Two equal axles cross the charging bay of a breaker's spring mechanism. One carries a swinging flag. On the other, a pawl's tail strikes at each charging and is thrown out of its ratchet, 10,000 times in all. Sizes count from the outer face of the right wall, to the left.

- Walls: 0 to 6 mm and 129 to 135 mm, each with a reamed 10 mm hole. They are welded in, so allow 0.75 mm of error at each side.
- Flag: its tube has a 10 mm bore and is 121.5 long, between the walls.
- Pawl: 8 mm wide, at 82 to 90 mm.
- A flywheel passes over both right-hand holes, 4 mm outside the wall. It is fitted later.
- The axles go in from the right, through 16 mm holes in the side plate, and must be removable.
- Quantity: 4,000 a year.

The flywheel leaves 4 mm for whatever stands out on the right. Between head and clip the axle measures 136.5 mm over walls of 135 mm, so it can float by 1.5 mm. A head of 2.5 mm would then just touch the flywheel. I make it 1.2 mm high, which keeps 4 - 1.5 - 1.2 = 1.3 mm free while the walls stand true. The clip stops the axle at the left wall: if that is welded 0.75 mm too far to the right, the head comes out as much further, and 1.3 - 0.75 = 0.55 mm stays free.

The head is 14 mm across: it can't slip through the 10 mm hole, yet passes the side plate's 16 mm. At the left a groove with an 8 mm root takes a spring clip, so the axle comes out again without force.

The shank is 9.95 mm all along, an easy fit in both walls and in the flag's tube. One plain diameter also lets the same piece serve in both places.

It is turned from 42CrMo4, then hardened and ground, because the pawl's tail strikes one narrow stretch of it each time and would soon wear a notch into soft steel.

The model, in build123d:

```python
"""Long axle."""

from build123d import *

RUN = 0.05  # off a shaft or pin that runs in a reamed hole or a bush
END_PLAY = 0.75
WALL = 6
WALL_Y = (-141, -49, 43, 172)  # their left faces: control | trip | transmission | charging | spring bay
CENTRE_BAY = WALL_Y[2] - WALL_Y[1] - WALL
CHARGING_BAY = WALL_Y[3] - WALL_Y[2] - WALL
PIN_D = 10
E_CLIPS = {4: (9, 0.7), 5: (11, 0.7), 6: (12, 0.7), 8: (16, 1), 9: (18.5, 1.1)}  # DIN 6799: groove: outside, thickness


def half_section(*corners):
    """The (radius, z) section of a turned piece."""
    with BuildSketch(Plane.XZ) as section:
        Polygon(*corners, align=None)
    return section.sketch


def groove(root, z, width):
    """A groove round the z axis of the piece at hand, from z on."""
    revolve(half_section((root / 2, z), (2 * root, z), (2 * root, z + width), (root / 2, z + width)), Axis.Z, mode=Mode.SUBTRACT)


def end_rims(part):
    """The outer edges of both ends of a piece that lies along z."""
    faces = part.faces().filter_by(Plane.XY).sort_by(Axis.Z)
    return faces[0].outer_wire().edges() + faces[-1].outer_wire().edges()


PIN_RIM = 2
PIN_END = 2.5
LOW_HEAD = 1.2  # of the long axles, which float under the flywheel's wings
CLIP_PLAY = 0.05
GROOVES = {5: 4, 6: 5, 8: 6, 10: 8, 12: 9}  # pin: groove for DIN 6799


def stepped(*steps, edge=0.5):
    """A turned piece along z from (diameter, from, to) steps."""
    with BuildPart() as piece:
        for diameter, start, end in steps:
            with Locations((0, 0, (start + end) / 2)):
                Cylinder(diameter / 2, abs(end - start))
        chamfer(end_rims(piece.part), edge)
    return piece.part


def clip_seat(diameter, z, way=1):
    """Root, start and width of the groove for a clip."""
    return GROOVES[diameter], z, way * (E_CLIPS[GROOVES[diameter]][1] + CLIP_PLAY)


def clip_groove(diameter, z, way=1):
    groove(*clip_seat(diameter, z, way))


def clip_end(diameter):
    return E_CLIPS[GROOVES[diameter]][1] + PIN_END


SHORT_GRIP, LONG_GRIP = (bay + 2 * (WALL + END_PLAY) for bay in (CENTRE_BAY, CHARGING_BAY))
diameter = PIN_D
grip = LONG_GRIP
head = LOW_HEAD

with BuildPart() as pin:
    add(stepped((diameter + 2 * PIN_RIM, -head, 0), (diameter - RUN, 0, grip + clip_end(diameter))))
    clip_groove(diameter, grip)

result = pin.part
```
